This is the fixed foot of a small SCARA arm. It holds the shoulder drive, and behind that it carries a control housing over the swinging link.

Datum: the shoulder axis, z = 0 underneath, x rearward.
- Pedestal: M8 screws from below at (−23, ±56), (113, ±58); 6 mm dowels at (−9, −58), (100, −58).
- Drive plate at z = 183: 86 mm pilot, M4 at (−35, ±34), (21, ±46), (49, ±44). Its motor hangs 80 below, 60 square.
- Housing at z = 238: M6 threads at (128, ±27), (150, ±36); dowels at (166, ±28); cable way 56 × 34 at x = 140.
- Link: hub radius 50, z = 197.5 to 236, swings ±127° from straight ahead. From 129° it runs into pads fixed to this part, which take 39 J in 7°.
- Rear sockets: M20, M16, M12 and three M10.
- Tilting load: 100 N m.
- 100 a year.

A hollow body with a drive seat, a spine and a cable way suits a casting. At 100 a year that means sand: A356, cast on its side round one core. Top and bottom faces fall away from the middle as draft, and only the seats are milled.

General walls are 5 mm. The spine is a wedge with its narrow nose toward the shoulder, so the link can swing far back on both sides. Its flanks carry the stop pads. The blow averages 39 J / 0.122 rad = 320 N m, so the flanks' walls are thicker: 6.9 mm near the nose and 6.5 mm at the wide end.

The inside is open below. The motor's leads rise through it into the spine, and the housing's M6 screws are driven upward through the open foot and the spine's 12 mm roof. No screw head then shows above.

The foot spreads beyond the body to take the M8 threads. A flat pad at the back gives all sockets one milled face.

CAD program (FreeCAD, mm):

```python
"""Arm base. x and y are the brief's; z counts from the bench, so the foot's underside lies at 214."""

import math
import FreeCAD as App
import Part
from FreeCAD import Vector

UP = Vector(0, 0, 1)
DOWN = Vector(0, 0, -1)
FRONT = Vector(-1, 0, 0)
BOTH = (-1, 1)
PITCH = {3: 0.5, 4: 0.7, 5: 0.8, 6: 1, 8: 1.25, 10: 1.5, 12: 1.5, 16: 1.5, 19: 1, 20: 1.5, 22: 1, 32: 1.5}
CLEAR = {3: 3.4, 4: 4.5, 5: 5.5, 6: 6.6, 8: 9, 10: 11}
LEAD_IN, DOWEL_TIGHT, DOWEL_SLIP = 0.4, 5.97, 6.02
FOOT_Z, FOOT_TOP, FOOT_FRONT, FOOT_REAR, FOOT_HALF = 214, 224, -36, 176, 66
FOOT_BOLTS = [(x, k * y) for x, y in ((-23, 56), (113, 58)) for k in BOTH]
FOOT_DOWELS = [(-9, -58), (100, -58)]
BASE_WALL, BASE_HALF, BASE_REAR = 5, 56, 196
BASE_ROWS = [  # height, nose radius, crease, its step, half width, rear
    (220, 42.5, 30, 0.3, 49.5, 168), (262, 42.5, 30, 1, 51, 170.5), (304, 43, 26, 3, 53, 174), (346, 43.5, 15, 4, 55, 179),
    (360, 44.5, 8, 4.5, 55.5, 182), (374, 47.5, 0, 4, 55.9, 188), (388, 55.5, -5, 0.3, BASE_HALF, BASE_REAR)]
SEAT_Z, SHOULDER_Z, SEAT_END, SEAT_BORE = 397, 409, 56, 86
SEAT_SCREWS = [(x, k * y) for x, y in ((-35, 34), (21, 46), (49, 44)) for k in BOTH]
SPINE_NOSE, SPINE_NOSE_R, SPINE_SHOULDER, SPINE_ROOF = 100, 20, 140, 12
SPINE_WALL, SPINE_FLANK = 7, [(SPINE_NOSE - 14, 14.2), (SPINE_SHOULDER + 13, BASE_HALF + 10)]  # the flanks take the inner link's blow in an overrun
SPINE_SCREWS = [(x, k * y) for x, y in ((128, 27), (150, 36)) for k in BOTH]  # driven from below, through the open foot
SPINE_DOWELS = [(166, k * 28) for k in BOTH]
SPINE_WAY_X, SPINE_WAY = 140, (56, 34)
PORT_PAD_X, PORT_PAD_Z, PORT_PAD = 180, 268, (76, 60)
BASE_SOCKETS = {"Mains": (20, -22, 254), "Network": (12, 24, 286), "Base": (16, 24, 254)}  # thread, y, z; no plug fits another's socket
BASE_AIR_PORTS = [(y, 286) for y in (-28, -12, 4)]
HEAD_Z = 452


def at_z(points, z):
    return [Vector(x, y, z) for x, y in points]


def at_x(points, x):
    return [Vector(x, y, z) for y, z in points]


def lines(*points):
    return [Part.LineSegment(p, q).toShape() for p, q in zip(points, points[1:])]


def arc(start, middle, end):
    return Part.Arc(start, middle, end).toShape()


def prism(points, way):
    return Part.Face(Part.makePolygon(points + points[:1])).extrude(way)


def holes(part, d, points, into, depth):
    return part.cut([Part.makeCylinder(d / 2, depth, p, into) for p in points])


def tapped(part, m, points, into, depth):
    """Blind threads, with the tap drill three pitches deeper."""
    part = holes(part, m, points, into, depth)
    return holes(part, round(m - PITCH[m], 1), points, into, depth + 3 * PITCH[m])


def seat(part, d, point, into, depth):
    """A bore with a lead-in at its mouth."""
    part = holes(part, d, [point], into, depth)
    return part.cut(Part.makeCone(d / 2 + LEAD_IN, d / 2 - LEAD_IN, 2 * LEAD_IN, point, into))


def rounded(points, r):
    """A polygon with rounded corners."""
    corners = []
    for before, p, after in zip(points[-1:] + points[:-1], points, points[1:] + points[:1]):
        u, v = (before - p).normalize(), (after - p).normalize()
        half = u.getAngle(v) / 2
        reach = r / math.tan(half)
        middle = p + (u + v).normalize() * (r / math.sin(half) - r)
        corners.append((p + u * reach, middle, p + v * reach))
    edges = []
    for corner, following in zip(corners, corners[1:] + corners[:1]):
        edges += [arc(*corner), *lines(corner[2], following[0])]
    return Part.Face(Part.Wire(edges))


def base_section(z, r, crease_x, step, half, rear, inset=0):
    """Round nose, two flanks that step out to the flat sides, and a slightly bowed back."""
    r, half, rear, corner, step = r - inset, half - inset, rear - inset, 9 - inset, 0.3 if inset else step
    crease = Vector(crease_x + 2.5 * inset, half, z)
    foot = crease - Vector(1.2 * step + 1, step, 0)
    a = math.atan2(foot.y, foot.x) + math.acos(r / math.hypot(foot.x, foot.y))
    nose, heel, back = Vector(r * math.cos(a), r * math.sin(a), z), Vector(rear - 2 - corner, half, z), Vector(rear - 2, half - corner, z)
    bend = Vector(heel.x + corner * 0.707, back.y + corner * 0.707, z)

    def flip(p):
        return Vector(p.x, -p.y, z)

    return Part.Wire([
        arc(flip(nose), Vector(-r, 0, z), nose), *lines(nose, foot, crease, heel),
        arc(heel, bend, back), *lines(back, Vector(rear, 0, z), flip(back)),
        arc(flip(back), flip(bend), flip(heel)), *lines(flip(heel), flip(crease), flip(foot), flip(nose))])


def loft(sections):
    return Part.makeLoft(sections, True, False, False, 8)


def base_loft(rows, inset=0):
    """The column, and the flare above it."""
    column, flare = [loft([base_section(*row, inset) for row in part]) for part in (rows[:4], rows[3:])]
    return column.fuse(flare).removeSplitter()


def spine(z, height, inset=0):
    """The wedge that the inner link swings past."""
    (x0, y0), (x1, y1) = SPINE_FLANK
    half = [(x0 + inset * 0.7, y0 - inset * 0.7), (x1 + inset * 1.5, y1), (220, y1)]
    wedge = prism(at_z([(x, -y) for x, y in half] + half[::-1], z), UP * height)
    nose = Part.makeCylinder(SPINE_NOSE_R - inset, height, Vector(SPINE_NOSE, 0, z))
    return nose.fuse(wedge).removeSplitter()


def roofed(xs, z0, z1, half, sink=1.2):
    """A slab whose top and underside fall away from y = 0, as the mould's draft leaves them."""
    outline = [(-half, z0 + sink), (0, z0), (half, z0 + sink), (half, z1 - sink), (0, z1), (-half, z1 - sink)]
    return prism(at_x(outline, xs[0]), Vector(xs[1] - xs[0], 0, 0))


def foot_plan(inset=0):
    front, rear, half = FOOT_FRONT + inset, FOOT_REAR - inset, FOOT_HALF - inset
    return rounded(at_z([(front - 8, 0), (front, -half), (rear, -half), (rear + 2, 0), (rear, half), (front, half)], FOOT_Z), 8)


def base_skin():
    """Outside of the base casting."""
    top = BASE_ROWS[-1]
    steps = Part.makeBox(260, 140, SEAT_Z - 380, Vector(-60, -70, 380))
    steps = steps.fuse(roofed((SEAT_END, 200), 380, SHOULDER_Z, 70, 1.5)).removeSplitter()
    steps = steps.fuse(spine(400, 60)).removeSplitter()
    neck = Part.Face(base_section(*top)).extrude(UP * (HEAD_Z - top[0])).common(steps)

    foot = foot_plan().extrude(UP * 20).common(roofed((-60, 200), FOOT_Z - 5, FOOT_TOP + 1, 70, 1.5))

    blend = loft([base_section(FOOT_TOP + rise, *BASE_ROWS[0][1:], inset) for rise, inset in ((-2, -8), (2, -2.5), (9, 0.3))])
    blend = blend.common(foot_plan(0.4).extrude(UP * 30))

    w, h = PORT_PAD
    pad = Part.makeBox(PORT_PAD_X - 160, w, 2 * h, Vector(160, -w / 2, PORT_PAD_Z - h))
    pad = pad.common(roofed((150, 200), PORT_PAD_Z - h / 2, PORT_PAD_Z + h / 2, w / 2 + 1, 1))

    skin = base_loft(BASE_ROWS)
    skin = skin.fuse([neck, foot]).removeSplitter()
    skin = skin.fuse(blend).removeSplitter()
    return skin.fuse(pad).removeSplitter()


def base_room():
    """The cored inside of the base, open below, at the motor and at the top of the spine."""
    rows = [(200, *BASE_ROWS[0][1:]), *BASE_ROWS[1:5], (378, 45.5, 4, 4, 56, 189)]
    top = rows[-1]
    steps = roofed((-60, 200), 370, SEAT_Z - 10, 70, 1.5)
    steps = steps.fuse(roofed((SEAT_END + 6, 200), 370, SHOULDER_Z - 7, 70, 1.5)).removeSplitter()
    steps = steps.fuse(spine(380, 70, SPINE_WALL)).removeSplitter()
    neck = Part.Face(base_section(*top, BASE_WALL)).extrude(UP * (HEAD_Z - SPINE_ROOF - top[0])).common(steps)

    length, width = SPINE_WAY
    r, z = width / 2, HEAD_Z - 20
    x0, x1 = SPINE_WAY_X - length / 2 + r, SPINE_WAY_X + length / 2 - r
    a, b, c, d = at_z([(x0, -r), (x1, -r), (x1, r), (x0, r)], z)
    slot = Part.Wire([*lines(a, b), arc(b, Vector(x1 + r, 0, z), c), *lines(c, d), arc(d, Vector(x0 - r, 0, z), a)])
    way = Part.Face(slot).extrude(UP * 45)

    room = base_loft(rows, BASE_WALL)
    room = room.fuse(neck).removeSplitter()
    room = room.fuse(Part.makeCylinder((SEAT_BORE - 7) / 2, SEAT_Z + 25 - 379, Vector(0, 0, 379))).removeSplitter()
    return room.fuse(way).removeSplitter()


def make_arm_base():
    base = base_skin().cut(base_room())
    base = seat(base, SEAT_BORE, Vector(0, 0, SEAT_Z), DOWN, 7.5)
    base = tapped(base, 4, at_z(SEAT_SCREWS, SEAT_Z), DOWN, 8)
    base = holes(base, CLEAR[6], at_z(SPINE_SCREWS, HEAD_Z), DOWN, SPINE_ROOF + 1)
    base = holes(base, DOWEL_TIGHT, at_z(SPINE_DOWELS, HEAD_Z), DOWN, 7)
    base = holes(base, 8, at_z(FOOT_BOLTS, FOOT_Z), UP, 14)
    base = holes(base, DOWEL_SLIP, at_z(FOOT_DOWELS, FOOT_Z), UP, 14)
    for m, y, z in BASE_SOCKETS.values():
        base = holes(base, m, [Vector(PORT_PAD_X, y, z)], FRONT, 22)
    return holes(base, 10, at_x(BASE_AIR_PORTS, PORT_PAD_X), FRONT, 22)


result = make_arm_base()
Part.show(result)
```
